This body tilts 90° each way between two housings 718 mm apart and carries a turntable's drive; 200 a year. Measure from where the tilt and turning axes cross. Rings meet it at ±325 mm with 180 mm pilots 4 high, a 10 mm dowel standing out 8 at 142.5° from the top, and six M12 at 0, 75, 105, 180, 255 and 285°, on 240 mm (drive end) and 226 mm (idler end). Angles run anticlockwise, with each end seen from outside.

From above comes a gear case, Ø262 under a Ø306 flange that seats 54 up with eight M10 on 284. Its motor reaches 227 below and 125 off centre. A V-ring of 325 bore, 8 wide, wipes a plate 147 up. Below, at 287, a Ø280 cover takes eight M5 on 260 and carries in Ø200 brush gear, whose cable lug reaches 119.5 off centre, square to the tilt axis. Cables enter through the idler ring's 58 mm bore. 8 mm gauge pins pass at the drive flange (radius 120, 210°) and vertically, 200 off centre. The idler end may see 5,400 Nm.

The piece is a hollow box with a round drum in the middle, so I cast it in grey iron round one core; 200 a year carries the pattern. Walls are 8 mm. The arms are 200 mm square at the drum and grow nearly round at the flanges. At the idler neck, 184 mm across, 5,400 Nm gives 5.4e6 / (2 × 26,300 × 8) = 13 MPa of shear, which is low for iron.

The top mouth is 316 mm, so the gear case's flange passes to a deck 22 mm thick. Under it the arms open into a 280 mm belly, where the motor hangs and the cables arrive. The bottom sill is 246 mm inside, with 206 mm between its four lugs for the brush gear, and is 18 mm high for the M5 threads. The brush gear's cable lug goes up between two of the sill's lugs, 3.5 mm clear of the sill.

Each flange has a 180 mm seat 5 deep. Its dowel hole is a slot, 10.02 x 12, pointing at the axis: the pilot centres, the dowel only clocks. A collar round the mouth holds the V-ring, and a lug on the drum takes the vertical gauge pin.

The model, in CadQuery:

```python
"""Cradle."""

from math import atan2, cos, degrees, radians, sin, tan
import cadquery as cq

TABLE_TOP = 175  # above the tilt axis
PITCH = {3: 0.5, 4: 0.7, 5: 0.8, 6: 1, 8: 1.25, 10: 1.5, 12: 1.75, 16: 2}
CORE = {4: 3.3, 5: 4.2, 6: 5, 8: 6.8, 10: 8.5, 12: 10.2, 16: 14}
CLEAR = {4: 4.5, 5: 5.5, 6: 6.6, 8: 9, 10: 11, 12: 13.5}
HEAD = {3: 5.5, 4: 7, 5: 8.5, 6: 10, 8: 13, 10: 16, 12: 18}
RUN_OUT = 3  # pitches drilled below a blind thread
DOWEL_PLAY = 0.02
LEAD_IN = 1
EDGE = 0.5
DOWEL_FLOAT, DOWEL_ROOM = 1, 3  # a dowel beside a pilot has so much room each way along its slot, and under its end
DRAFT, TOOLING_HOLE = 1.5, 8.5  # tooling holes hold a casting while it is machined
MASTER_PIN = 8
TILT_MASTER = (120, 210)  # radius and angle: through the drive ring into its housing, with the table level
TURN_MASTER, MASTER_LUG, MASTER_LUG_Z = (200, 150), (28, 20, 212), 122  # up through a lug on the drum into the faceplate; lug: width, height, reach
FLANGE_IN, FLANGE_OUT = 302, 325
DRIVE_FLANGE_D, IDLER_FLANGE_D = 270, 254
DRIVE_FLANGE_PCD, IDLER_FLANGE_PCD, FLANGE_ANGLES = 240, 226, (0, 75, 105, 180, 255, 285)
FLANGE_SCREW, FLANGE_EDGE_R, NECK_LENGTH = 12, 3, 18
RING_PILOT_D, RING_PILOT_H, FLANGE_BORE = 180, 4, 164
FLANGE_WEB, FLANGE_WEB_T, FLANGE_WEB_BORE = 315, 11, 96
WEB_TOOLING_PCD, WEB_TOOLING_ANGLES = 124, (75, 105, 135, 165, 195, 225, 255, 285)
ARM, IDLER_NECK, ARM_ROOT, ARM_ROOT_R, NECK_R = 200, 184, 185, 16, 82
DRUM_D, DRUM_BOTTOM, DRUM_TOP, DRUM_MOUTH = 360, -30, 140, 316
TABLE_SEAL = (325, 338, 8)
COLLAR_H = 4.5
BELLY_D, BELLY_TOP, BELLY_BOTTOM = 280, -125, -287
CRADLE_WALL = 8
DECK_Z, DECK_T, DECK_BORE, DECK_PAD_D = 54, 22, 262, 310
SILL_BORE, SILL_H, SERVICE_PCD, SERVICE_SCREWS = 246, 18, 260, 8
SILL_LUG_D, SILL_LUG_PCD, SILL_LUG_ANGLES = 18, 224, (30, 150, 210, 330)
PLATE_T = 28
PLATE_UNDER = TABLE_TOP - PLATE_T
RING_DOWEL, RING_DOWEL_ANGLE, RING_DOWEL_OUT = (10, 20), 142.5, 8
GEAR_CASE_PCD = 284
GEAR_CASE_SCREWS = 8
RING_SEAT_DEPTH = RING_PILOT_H + 1
COLLAR_SEAT = PLATE_UNDER - TABLE_SEAL[2]


def polar(r, angle):
    return r * cos(radians(angle)), r * sin(radians(angle))


def circle_of(pcd, count, start=0):
    """The places of a hole circle."""
    return [polar(pcd / 2, start + k * 360 / count) for k in range(count)]


def both_sides(half):
    """The right half of an outline, and its mirror image."""
    return [*half, *[(-p[0], *p[1:]) for p in reversed(half) if p[0]]]


def outline(corners, plane="XZ"):
    """A closed wire through corners (x, y), or (x, y, radius) where they are rounded; the first one is sharp."""
    wire = cq.Workplane(plane).moveTo(*corners[0][:2])
    for k, p in enumerate(corners[1:], 1):
        if len(p) == 2:
            wire = wire.lineTo(*p)
            continue
        corner, radius = cq.Vector(p[0], p[1]), p[2]
        before = (cq.Vector(*corners[k - 1][:2]) - corner).normalized()
        after = (cq.Vector(*corners[(k + 1) % len(corners)][:2]) - corner).normalized()
        half = before.getAngle(after) / 2
        start = corner + before * (radius / tan(half))
        middle = corner + (before + after).normalized() * (radius / sin(half) - radius)
        end = corner + after * (radius / tan(half))
        wire = wire.lineTo(start.x, start.y).threePointArc((middle.x, middle.y), (end.x, end.y))
    return wire.close()


def turned(corners, plane="XZ"):
    """A half section of (radius, height), revolved about the plane's y axis."""
    return outline(corners, plane).revolve(360, (0, 0, 0), (0, 1, 0))


def about(end):
    """The plane for a half section about an end's axis: x is the radius, y runs outward."""
    return cq.Plane(end.origin, end.xDir, end.yDir * -1)


def bored(face, places, d, depth):
    """Plain holes, from each place on a face downward."""
    return face.pushPoints(places).circle(d / 2).extrude(-depth)


def slot_size(d):
    """Length and width of the slot for a dowel."""
    return d + 2 * DOWEL_FLOAT, d + DOWEL_PLAY


def dowel_slot(face, d, at, depth):
    """A short slot that points at the pilot's axis: the pilot centres the piece, and the dowel only clocks it."""
    return face.pushPoints([at]).slot2D(*slot_size(d), degrees(atan2(at[1], at[0]))).extrude(-depth)


TILT_MASTER_AT = polar(*TILT_MASTER)
BASE_THREAD = {5: 10, 10: 20}  # depths
CRADLE_ENDS = (  # plane, flange, screw circle, neck
    (cq.Plane((0, 0, 0), (0, 0, 1), (0, -1, 0)), DRIVE_FLANGE_D, DRIVE_FLANGE_PCD, ARM),
    (cq.Plane((0, 0, 0), (0, 0, 1), (0, 1, 0)), IDLER_FLANGE_D, IDLER_FLANGE_PCD, IDLER_NECK),
)


def flange_holes(pcd):
    return [polar(pcd / 2, a) for a in FLANGE_ANGLES]


def hub_d(pcd):
    """A flange's back is faced down to this diameter, just inside its screw heads."""
    return pcd - HEAD[FLANGE_SCREW] - 2


def arms(wall):
    """Both arms, from flange to flange: square at the drum, nearly round at the necks."""
    rows = ((-FLANGE_IN - 2, ARM, NECK_R), (-ARM_ROOT, ARM, ARM_ROOT_R), (ARM_ROOT, ARM, ARM_ROOT_R), (FLANGE_IN + 2, IDLER_NECK, NECK_R - 4))
    sections = []
    for y, size, radius in rows:
        half = size / 2 - wall
        eave = half * (1 - tan(radians(DRAFT)))
        corners = both_sides([(0, -half), (half, -eave, radius - wall), (half, eave, radius - wall), (0, half)])
        sections.append(outline(corners, cq.Plane.named("XZ", (0, y, 0))).val())
    return cq.Workplane(obj=cq.Solid.makeLoft(sections, True))


def cradle_body():
    """The outside of the cradle casting: belly, drum, arms, flanges and the mastering lug."""
    drum = [(0, BELLY_BOTTOM), (BELLY_D / 2, BELLY_BOTTOM), (BELLY_D / 2, BELLY_TOP, 60), (DRUM_D / 2, DRUM_BOTTOM, 60),
            (DRUM_D / 2, DRUM_TOP - 2, 18), (0, DRUM_TOP + 4)]
    body = arms(0).union(turned(drum))
    # the seams between arms and drum
    x, y = ARM / 2 + 5, ARM_ROOT - 1
    body = body.edges(cq.selectors.BoxSelector((-x, -y, -x), (x, y, x), boundingbox=True)).fillet(6)
    for end, d, pcd, neck in CRADLE_ENDS:
        flange = [(0, FLANGE_IN - NECK_LENGTH), (neck / 2 - 6, FLANGE_IN - NECK_LENGTH), (hub_d(pcd) / 2, FLANGE_IN - 5), (hub_d(pcd) / 2, FLANGE_IN),
                  (d / 2, FLANGE_IN, FLANGE_EDGE_R), (d / 2, FLANGE_OUT), (0, FLANGE_OUT)]
        body = body.union(turned(flange, about(end)))
    lug = (
        cq.Workplane("YZ", origin=(-MASTER_LUG[2], 0, MASTER_LUG_Z))
        .placeSketch(cq.Sketch().rect(*MASTER_LUG[:2]).vertices().fillet(4))
        .extrude(MASTER_LUG[2] - DRUM_MOUTH / 2, taper=-DRAFT)
    )
    return body.union(lug)


def cradle_room():
    """Its inside: the arms open into the belly under the deck, and the top chamber is closed to them."""
    w, under = CRADLE_WALL, DECK_Z - DECK_T
    drum = [(0, BELLY_BOTTOM - 1), (SILL_BORE / 2, BELLY_BOTTOM - 1), (SILL_BORE / 2, BELLY_BOTTOM + SILL_H), (BELLY_D / 2 - w, BELLY_BOTTOM + SILL_H + 12, 10),
            (BELLY_D / 2 - w, BELLY_TOP + 2, 60 + w), (DRUM_D / 2 - w, DRUM_BOTTOM + 2, 60 - w), (DRUM_D / 2 - w, under, 10), (DECK_BORE / 2, under), (DECK_BORE / 2, DECK_Z),
            (DECK_PAD_D / 2, DECK_Z), (DECK_PAD_D / 2, DECK_Z - 2), (DRUM_D / 2 - w, DECK_Z - 2, 8), (DRUM_D / 2 - w, DRUM_TOP - 2 - w, 10), (DRUM_MOUTH / 2, DRUM_TOP - 2 - w), (DRUM_MOUTH / 2, DRUM_TOP + 5), (0, DRUM_TOP + 5)]
    room = (
        arms(w)
        .cut(cq.Workplane("XY", origin=(0, 0, under)).circle(DRUM_D / 2).extrude(ARM))
        .intersect(cq.Workplane("XY").box(DRUM_D, 2 * FLANGE_IN - 8, DRUM_D))
        .union(turned(drum))
    )
    inner, r, web = FLANGE_WEB - FLANGE_WEB_T, FLANGE_BORE / 2, FLANGE_WEB_BORE / 2
    for end, *_ in CRADLE_ENDS:
        room = room.union(turned([(0, FLANGE_IN - 6), (r, FLANGE_IN - 6), (r, inner, 4), (web, inner), (web, FLANGE_WEB), (r, FLANGE_WEB, 4), (r, FLANGE_OUT + 1), (0, FLANGE_OUT + 1)], about(end)))
    for a in SILL_LUG_ANGLES:
        room = room.cut(
            cq.Workplane("XY", origin=(0, 0, BELLY_BOTTOM))
            .transformed(rotate=(0, 0, a))
            .center(SILL_LUG_PCD / 2 + 6, 0)
            .slot2D(12 + SILL_LUG_D, SILL_LUG_D)
            .extrude(SILL_H)
        )
    return room


GEAR_CASE_HOLES = circle_of(GEAR_CASE_PCD, GEAR_CASE_SCREWS, 22.5)
SERVICE_HOLES = circle_of(SERVICE_PCD, SERVICE_SCREWS, 22.5)
WEB_TOOLING_HOLES = [polar(WEB_TOOLING_PCD / 2, a) for a in WEB_TOOLING_ANGLES]
SILL_TOOLING_HOLES = [polar(SILL_LUG_PCD / 2, a) for a in SILL_LUG_ANGLES]
DRIVE_DOWEL_AT, IDLER_DOWEL_AT = (polar(pcd / 2, RING_DOWEL_ANGLE) for pcd in (DRIVE_FLANGE_PCD, IDLER_FLANGE_PCD))
MASTER_LUG_AT = (-TURN_MASTER[0], 0)

bore, d, _ = TABLE_SEAL
collar_top = COLLAR_SEAT + COLLAR_H
collar = turned([(0, COLLAR_SEAT - CRADLE_WALL), (d / 2, COLLAR_SEAT - CRADLE_WALL), (d / 2, COLLAR_SEAT), (bore / 2, COLLAR_SEAT),
                 (bore / 2, collar_top - EDGE), (bore / 2 - EDGE, collar_top), (0, collar_top)])
part = cradle_body().union(collar).cut(cradle_room())

for (end, d, pcd, neck), dowel in zip(CRADLE_ENDS, (DRIVE_DOWEL_AT, IDLER_DOWEL_AT)):
    r = RING_PILOT_D / 2
    seat = [(0, FLANGE_OUT - RING_SEAT_DEPTH), (r, FLANGE_OUT - RING_SEAT_DEPTH), (r, FLANGE_OUT - EDGE), (r + EDGE, FLANGE_OUT), (0, FLANGE_OUT)]
    part = part.cut(turned(seat, about(end)))
    face = cq.Workplane(end).workplane(offset=FLANGE_OUT)
    part = part.cut(bored(face, flange_holes(pcd), CLEAR[FLANGE_SCREW], FLANGE_OUT - FLANGE_IN))
    part = part.cut(dowel_slot(face, RING_DOWEL[0], dowel, RING_DOWEL_OUT + DOWEL_ROOM))
    x, y, z = face.plane.toWorldCoords(dowel).toTuple()
    mouth = cq.selectors.BoxSelector((x - 8, y - 0.5, z - 8), (x + 8, y + 0.5, z + 8), boundingbox=True)
    part = part.edges(mouth).chamfer(EDGE)
    web = cq.Workplane(end).workplane(offset=FLANGE_WEB)
    part = part.cut(bored(web, WEB_TOOLING_HOLES, TOOLING_HOLE, FLANGE_WEB_T))

sill = cq.Workplane("XY", origin=(0, 0, BELLY_BOTTOM)).workplane(invert=True)
part = part.cut(bored(sill, SILL_TOOLING_HOLES, TOOLING_HOLE, SILL_H))

drive_face = cq.Workplane(CRADLE_ENDS[0][0]).workplane(offset=FLANGE_OUT)
part = part.cut(bored(drive_face, [TILT_MASTER_AT], CLEAR[MASTER_PIN], FLANGE_OUT - FLANGE_IN))
part = part.cut(bored(cq.Workplane("XY", origin=(0, 0, DRUM_TOP)), [MASTER_LUG_AT], MASTER_PIN, 2 * MASTER_LUG[1]))

part = part.cut(turned([(0, DECK_Z - LEAD_IN), (DECK_BORE / 2, DECK_Z - LEAD_IN), (DECK_BORE / 2 + LEAD_IN, DECK_Z), (0, DECK_Z)]))
part = part.cut(bored(cq.Workplane("XY", origin=(0, 0, DECK_Z)), GEAR_CASE_HOLES, 10, DECK_T))

part = (
    part.copyWorkplane(sill)
    .pushPoints(SERVICE_HOLES)
    .cboreHole(CORE[5], 5, BASE_THREAD[5], BASE_THREAD[5] + RUN_OUT * PITCH[5])
)

result = part
```
